This lid closes the inner side of a greased gearbox that drives two lane wheels of a pallet shuttle, and holds one bearing of each of its four shafts; 300 a year are needed. With x from the shuttle's middle and heights above the rails, the gearbox spans x = 205 to 449 and heights 10 to 88; two wheel axles at x = 292 and 410, height 50, carry 6205 bearings (Ø52 x 15, up to 6 kN each) with an axle head Ø31 x 3 behind, an idler at x = 351, height 50, and a pinion at x = 242, height 40, carry 6805 bearings (Ø37 x 7), and a 17 mm hexagon shaft passes on through the pinion. All bearings are already on their shafts and start at the joint face when the lid goes on by hand, over two 6 mm dowels at (250, 79) and (380.5, 19), and six M8 screws at x = 215, 321.5 and 439, heights 20 and 79, clamp lid and gearbox to the frame.

Four bearing seats must line up with those in the gearbox, so all four are milled in one clamping from the joint face, in 6061-T6. No casting pattern is needed.

The lid has to slide over four bearings by hand. Its seats are therefore a loose G7 fit, with a lead-in at the mouth and 0.3 mm of float behind each bearing. The dowel holes go right through, so long pins can guide it before the bearings enter.

Thickness is 22 mm: 15.3 for the large bearings, a Ø44 recess for the axle heads, and a 3 mm floor that keeps the grease in. Only the pinion's bore is open, Ø32, for the hexagon shaft.

The M8 heads sink into counterbores 9 deep. Two M6 jacking threads push the lid off again, since sealant and four bearings would hold it.

The part in build123d (millimetres):

```python
"""Far case lid.

z = 0 is the joint face, and z points into the gearbox; y is the height above the rails.
The last step mirrors the part, so its x is minus the x from the shuttle's middle: it lies at x = -449 to -205.
"""

from math import sqrt
from build123d import *

FAR = 1
CLEAR = {3: 3.4, 4: 4.5, 5: 5.5, 6: 6.6, 8: 9}
COUNTERBORE = {6: (11, 7), 8: (14, 9)}
BEARINGS = {6005: (25, 32, 47, 12), 6205: (25, 33.6, 52, 15), 6805: (25, 28.8, 37, 7), 6007: (35, 43.6, 62, 14),
            "NJ205": (25, 33.6, 52, 15), "NCF3007": (35, 45, 62, 20)}  # bore, inner ring, outside, width
LIP_BORE = {6005: 40, 6205: 44, 6805: 32, 6007: 54, "NJ205": 45}
DOWEL_D = 6
LEAD_IN = 0.5
END_FLOAT = 0.3
SLIP = 0.03
TIGHT = 0.015
SEAT = {size: outside - TIGHT for size, (_, _, outside, _) in BEARINGS.items()}
FREE_SEAT = {size: outside + TIGHT for size, (_, _, outside, _) in BEARINGS.items()}  # G7: lids slide over their bearings by hand
WHEEL_D = 100
AXLE_Z = WHEEL_D / 2
INNER_X = 292
OUTER_X = 410
TRAY_Z = 88
MODULE = 2
PINION_TEETH = 21
WHEEL_TEETH = 30
CROSS_Z = 40
CROSS_X = INNER_X - sqrt((MODULE * (PINION_TEETH + WHEEL_TEETH) / 2) ** 2 - (AXLE_Z - CROSS_Z) ** 2)
CASE_LID = 22
CASE_CORNER = 8.5
LID_FLOOR = 3
WHEEL_AXES, IDLER_AXIS, CROSS_AXIS = [(INNER_X, AXLE_Z), (OUTER_X, AXLE_Z)], ((INNER_X + OUTER_X) / 2, AXLE_Z), (CROSS_X, CROSS_Z)
CASE_OUTLINE = [(205, 10), (449, 10), (449, TRAY_Z), (205, TRAY_Z)]
CASE_SCREWS = [(x, z) for x in (215, 321.5, 439) for z in (20, 79)]
CASE_DOWELS, CASE_JACKS = [(250, 79), (380.5, 19)], [(232, 79), (380.5, 79)]  # jacks: M6 threads that push a lid off


def outline(corners, radius=0):
    """A polygon; a corner's third number is its own radius."""
    with BuildSketch() as sketch:
        with BuildLine():
            Polyline(*[c[:2] for c in corners], close=True)
        make_face()
        for u, v, r in [(*c, radius)[:3] for c in corners]:
            if r:
                fillet(sketch.vertices().sort_by_distance((u, v, 0))[0], r)
    return sketch.sketch


def pad(sketch, z0, z1, plane=Plane.XY, mode=Mode.ADD):
    extrude(plane.offset(z0) * sketch, z1 - z0, dir=plane.z_dir, mode=mode)


def bosses(places, d, z0, z1, plane=Plane.XY, mode=Mode.ADD):
    with Locations(*[plane.location * Pos(u, v, (z0 + z1) / 2) for u, v in places]):
        Cylinder(d / 2, abs(z1 - z0), mode=mode)


def holes(places, d, z0, z1, plane=Plane.XY):
    bosses(places, d, z0, z1, plane, Mode.SUBTRACT)


def seats(places, d, mouth, floor, plane=Plane.XY, lead=LEAD_IN):
    """Holes with a 45 degree lead-in at the mouth."""
    holes(places, d, mouth, floor, plane)
    way = 1 if floor > mouth else -1
    with Locations(*[plane.location * Pos(u, v, mouth + way * lead / 2) for u, v in places]):
        Cone(*(d / 2 + lead, d / 2)[::way], lead, mode=Mode.SUBTRACT)


def counterbored(places, d, mouth, floor):
    across, deep = COUNTERBORE[d]
    holes(places, CLEAR[d], mouth, floor)
    holes(places, across, mouth, mouth + (deep if floor > mouth else -deep))


def bearing_seats(places, size, mouth, floor, through, plane=Plane.XY, fit=SEAT):
    seats(places, fit[size], mouth, floor, plane)
    holes(places, LIP_BORE[size], floor, through, plane)


side = FAR

with BuildPart() as part:
    pad(outline(CASE_OUTLINE, CASE_CORNER), -CASE_LID, 0)
    big, small = -BEARINGS[6205][3] - END_FLOAT, -BEARINGS[6805][3] - END_FLOAT
    bearing_seats(WHEEL_AXES, 6205, 0, big, LID_FLOOR - CASE_LID, fit=FREE_SEAT)
    bearing_seats([IDLER_AXIS], 6805, 0, small, LID_FLOOR - CASE_LID, fit=FREE_SEAT)
    bearing_seats([CROSS_AXIS], 6805, 0, small, -CASE_LID, fit=FREE_SEAT)
    counterbored(CASE_SCREWS, 8, -CASE_LID, 0)
    seats(CASE_DOWELS, DOWEL_D + SLIP, 0, -CASE_LID)
    holes(CASE_JACKS, 6, -CASE_LID, 0)
    if side == FAR:
        mirror(about=Plane.YZ, mode=Mode.REPLACE)

result = part.part
```
